Thirty times a year we need a piece that holds a rubber diaphragm flat on the face of an oil reservoir's piston, and seals its centre hole.

Take the piston's face as datum. It is 120 mm across with a 1.5 mm chamfer at its edge, round which the diaphragm turns back along the piston. The diaphragm is 0.8 mm thick, has a 4.4 mm hole in the middle, and should be squeezed by 20%. The piston has one M4 thread at its centre.

At the end of the stroke this piece is also the stop: it must meet the manifold's flat face when that is 3.64 mm from the datum. The pumps can then pull the piston on with up to 700 N. Hydraulic oil, −2 to 50 °C.

The stop fixes the thickness. Of the 3.64 mm, the squeezed diaphragm takes 0.64, which leaves a 3 mm disc. That just holds the countersink of an M4 screw, so the head stays flush and the whole face meets the manifold.

A flat disc would miss the 20% squeeze. Rubber of about 5 MPa needs at least 1 MPa for it, which over the disc's 10 200 mm² is 10 kN, and an M4 screw pulls about 3 kN. The diaphragm would stay close to 0.8 mm thick, and the disc would meet the manifold up to 0.16 mm early. So the disc has its full 3 mm only within a 10 mm circle, and the screw squeezes a ring of about 60 mm² round the hole. Rubber held in so thin a ring is stiffer and takes about 7 MPa, but that is only 0.4 kN. Farther out the rubber side is cut back by 0.16 mm, and comes to lie on the full 0.8 mm of rubber just when the ring is down to 0.64. The ring pushes 10 mm³ of rubber aside, which finds room in a groove round it, 3 mm wide and 0.5 mm deep.

It is 114 mm across. The rim stays 3 mm inside the piston's edge, so the rubber is free to turn round the chamfer. At the stop, 700 N spread over about 10 000 mm² is only 0.07 MPa.

The disc is turned, drilled and parted from 6061-T6 bar, and its rubber side is cut back and grooved in a second set-up. The oil-side rim has a 1 mm chamfer, and tumbling breaks the remaining edges, since a burr would cut the diaphragm.

CAD program (CadQuery, mm):

```python
"""Diaphragm retainer.

X runs along the piston's axis, from the oil toward the piston. The piston's face, the brief's datum,
lies at X = -69.36, and the disc reaches from X = -73 (oil side) to -70 (rubber side, at the ring
round the hole) and to -70.16 outside the groove.
"""

import cadquery as cq

CLEARANCE = {2: 2.4, 2.5: 2.9, 3: 3.4, 4: 4.5, 5: 5.5, 6: 6.6}
SINK = 2.24  # ISO 10642 head across, in diameters

DECK_X = -134
STROKE = 70
DECK_T = 26
DECK_FACE = DECK_X + DECK_T
DIAPHRAGM_T = 0.8
CLAMP_GAP = 0.64  # room for the diaphragm between the disc's ring and the piston: its 0.8 mm less 20%
PISTON_X = (DECK_FACE + STROKE / 2 + 3 + CLAMP_GAP, -21)
PISTON_R = 60
RETAINER_X = (DECK_FACE + STROKE / 2, PISTON_X[0] - CLAMP_GAP)
RING_R, GROOVE_R, GROOVE_DEEP = 5, 8, 0.5  # only the ring squeezes the rubber; the groove takes what it pushes aside
REST_X = PISTON_X[0] - DIAPHRAGM_T  # the rest of the rubber side lies on the diaphragm's full thickness
RETAINER_OUTSIDE = [(RETAINER_X[0], PISTON_R - 4), (RETAINER_X[0] + 1, PISTON_R - 3), (REST_X, PISTON_R - 3), (REST_X, GROOVE_R),
                    (RETAINER_X[1] - GROOVE_DEEP, GROOVE_R), (RETAINER_X[1] - GROOVE_DEEP, RING_R), (RETAINER_X[1], RING_R)]

result = (
    cq.Workplane("XY")
    .polyline([(RETAINER_X[0], 0), *RETAINER_OUTSIDE, (RETAINER_X[1], 0)])
    .close()
    .revolve(360, (0, 0, 0), (1, 0, 0))
    .faces("<X")
    .workplane(origin=(RETAINER_X[0], 0, 0))
    .cskHole(CLEARANCE[4], SINK * 4, 90)
)
```
